- Base of a screw lift for 300 kg. It keeps screw, brake and guides true to each other.
- Datum: screw axis; x across, y to the rear.
- Rests on two level seats at x ±132, 24 wide and 230 long: M6 at y -100, 0 and 100; 6 mm dowels at (-132, -50) and (132, 50).
- Screw housing on top: 62 pilot, four M6 on 80, at 45°.
- Four guides at (±170, ±90): 40 barrels, 50 square flanges, four M5 on 51.
- Brake below: four M5 at (±52, ±42), centred by 10 mm spigots 2.5 long.
- Belt motor at y -133.6: 60 square body passing through, four M6 at (±47, ±25) from its axis, 7 mm of travel each way along y.
- Thrust 4.5 kN down, 6 peak; tilting moment 294 N m through the guides.
- 100 a year.

Everything that must be parallel to the screw stands on this plate. So it is one piece of 6061-T6: a laser-cut blank, milled flat on both sides, with the 62 mm and the four 40 mm bores cut in one set-up.

It is 18 mm thick. At the 6 kN peak each seat carries 3 kN, about 93 mm from the ring on which the housing presses. Beside the central bore at least 62 mm of width is left, so the stress is 3,000 × 93 / (62 × 18² / 6) = 83 MPa, well inside what the alloy bears.

The outline follows the load: a middle strip 124 wide, a long land over each seat, a 60 mm pad round each guide and a nose for the motor. The motor's window is 66 by 74 and its slots are 20 long. Both give the 7 mm each way that tightens the belt. Seats 10 mm wide and 3 deep underneath centre the brake.

The model, in build123d:

```python
"""Lift bed. Faced on both sides and bored in one set-up: the one datum of the screw, its brake and the four guides."""

import math
from build123d import *

SERVO = 60
BED_X, BED_Y, BED_NOSE, BED_T, BED_PAD = 150, 62, 185, 18, 60
SEAT_X = 132
SEAT_SCREWS = (-100, 0, 100)
DOWEL_Y = 50
DOWEL_D = 6
HOUSING_PILOT = 62
HOUSING_PCD = 80
BELT_PITCH = 5
BELT_TEETH = 90
BIG_TEETH = 48
SMALL_TEETH = 24
BRAKE_SPACER = (52, 42)
SPIGOT_D = 10
SPIGOT_SEAT = 3
MOTOR_SLOT, MOTOR_SLOT_L = (47, 25), 20
GUIDE = (170, 90)
GUIDE_BUSH_D = 40
GUIDE_PCD = 51
BIG_R, SMALL_R = (n * BELT_PITCH / math.tau for n in (BIG_TEETH, SMALL_TEETH))
BELT_RUN = (BELT_TEETH * BELT_PITCH - math.pi * (BIG_R + SMALL_R)) / 4
BELT_SPAN = BELT_RUN + math.sqrt(BELT_RUN**2 - (BIG_R - SMALL_R) ** 2 / 2)
CLEAR = {3: 3.4, 4: 4.5, 5: 5.5, 6: 6.6, 8: 9, 10: 11}
QUADS = [(-1, -1), (1, -1), (1, 1), (-1, 1)]  # front left, front right, rear right, rear left
SIDES = (-1, 1)
UP, DOWN = (0, 0, 1), (0, 0, -1)
UNDER = (Align.CENTER, Align.CENTER, Align.MAX)


def at(point, up=UP, along=None):
    """A place with its z along up and its x along along."""
    return Location(Plane(origin=point, x_dir=along, z_dir=up))


def four(x, y, centre=(0, 0)):
    return [(centre[0] + sx * x, centre[1] + sy * y) for sx, sy in QUADS]


def two(x, y=0):
    return [(-x, y), (x, y)]


def circle_of(pcd, angles):
    return [(pcd / 2 * math.cos(math.radians(a)), pcd / 2 * math.sin(math.radians(a))) for a in angles]


def level(points, z, up=UP):
    return [at((x, y, z), up, (1, 0, 0)) for x, y in points]


DIAGONALS = (45, 135, 225, 315)
HOUSING_HOLES = circle_of(HOUSING_PCD, DIAGONALS)
BUSH_HOLES = circle_of(GUIDE_PCD, DIAGONALS)
BUSH_SPOTS = [(x + u, y + v) for x, y in four(*GUIDE) for u, v in BUSH_HOLES]
BED_SCREWS, DOWELS = [(s * SEAT_X, y) for s in SIDES for y in SEAT_SCREWS], [(s * SEAT_X, s * DOWEL_Y) for s in SIDES]


def holes(points, d):
    """Round holes in the open sketch."""
    with Locations(*points):
        Circle(d / 2, mode=Mode.SUBTRACT)


def windows(points, w, h, r):
    """Rounded windows in the open sketch."""
    with Locations(*points):
        RectangleRounded(w, h, r, mode=Mode.SUBTRACT)


def drilled(places, d, depth):
    """Holes in the open part, down the z of each place."""
    with Locations(*places):
        Cylinder(d / 2, depth, align=UNDER, mode=Mode.SUBTRACT)


with BuildPart() as p:
    with BuildSketch() as s:
        Rectangle(2 * BED_X, 2 * BED_Y)
        Rectangle(2 * BED_Y, BED_NOSE, align=(Align.CENTER, Align.MAX))
        with Locations(*two(SEAT_X)):
            Rectangle(2 * (BED_X - SEAT_X), 2 * GUIDE[1] + BED_PAD)
        with Locations(*four(*GUIDE)):
            Rectangle(BED_PAD, BED_PAD)
        fillet(s.vertices(), 12)
        holes([(0, 0)], HOUSING_PILOT)
        holes(four(*GUIDE), GUIDE_BUSH_D)
        windows([(0, -BELT_SPAN)], SERVO + 6, SERVO + 14, 7)
        holes(BED_SCREWS, CLEAR[6])
        holes(DOWELS, DOWEL_D + 0.2)
        with Locations(*four(*MOTOR_SLOT, (0, -BELT_SPAN))):  # the motor slides here to tighten the belt
            SlotOverall(MOTOR_SLOT_L, CLEAR[6], rotation=90, mode=Mode.SUBTRACT)
        holes(HOUSING_HOLES, 6)
        holes(four(*BRAKE_SPACER) + BUSH_SPOTS, 5)
    extrude(amount=BED_T)
    chamfer([e for e in p.edges().group_by(Axis.Z)[-1].filter_by(GeomType.CIRCLE) if e.radius > GUIDE_BUSH_D / 2 - 0.01], 0.5)
    drilled(level(four(*BRAKE_SPACER), 0, DOWN), SPIGOT_D, SPIGOT_SEAT)

result = p.part
```
